Two rods guide each spring-loaded bumper of a driverless carrier through a 15 mm stroke, which makes 600 rods a year. From the inner end of its linear ball bush, which is 36 mm long with a 12 mm bore, a stop cup 21 mm long follows, and the bumper must rest 15 mm beyond the cup. A 3 mm cross bar is fixed to the rod's inner end and lies against the bush at rest; at the outer end 13.4 mm of bumper plates are clamped on. The return spring presses with 19 to 30 N; the cup takes hard knocks, and sliding shoes bear a foot set on the bumper, which still levers up to 340 N across the rod.

Balls run directly on this rod, so its surface must be hard and true. Hardened and ground 12 mm shafting is sold that way, and at 600 a year it only needs cutting to length, facing and tapping.

The length is the sum of what lies along it: 36 mm of bush, 21 mm of cup and 15 mm of stroke make 72 mm. The ends are then the seats for cross bar and bumper, and no shoulder or groove is needed.

Each end has an M6 thread 14 mm deep, cut in the soft core. An M6 x 25 screw through 13.4 mm of plates reaches 11.6 mm in and doesn't bottom. Both ends are alike, so the rod can't be fitted the wrong way round. Chamfers of 0.5 mm lead it into the balls.

The part in FreeCAD (millimetres):

```python
"""Guide rod. Hardened guide rod with an M6 in each end."""

import FreeCAD as App
import Part
from FreeCAD import Vector

LEAD_IN = 0.5
ROD_D = 12
ROD_L = 72
ROD_THREAD = 14

rod = Part.makeCylinder(ROD_D / 2, ROD_L)
rod = rod.makeChamfer(LEAD_IN, [e for e in rod.Edges if isinstance(e.Curve, Part.Circle)])
for z in (ROD_L - ROD_THREAD, 0):
    rod = rod.cut(Part.makeCylinder(6 / 2, ROD_THREAD, Vector(0, 0, z)))

result = rod
Part.show(result)
```
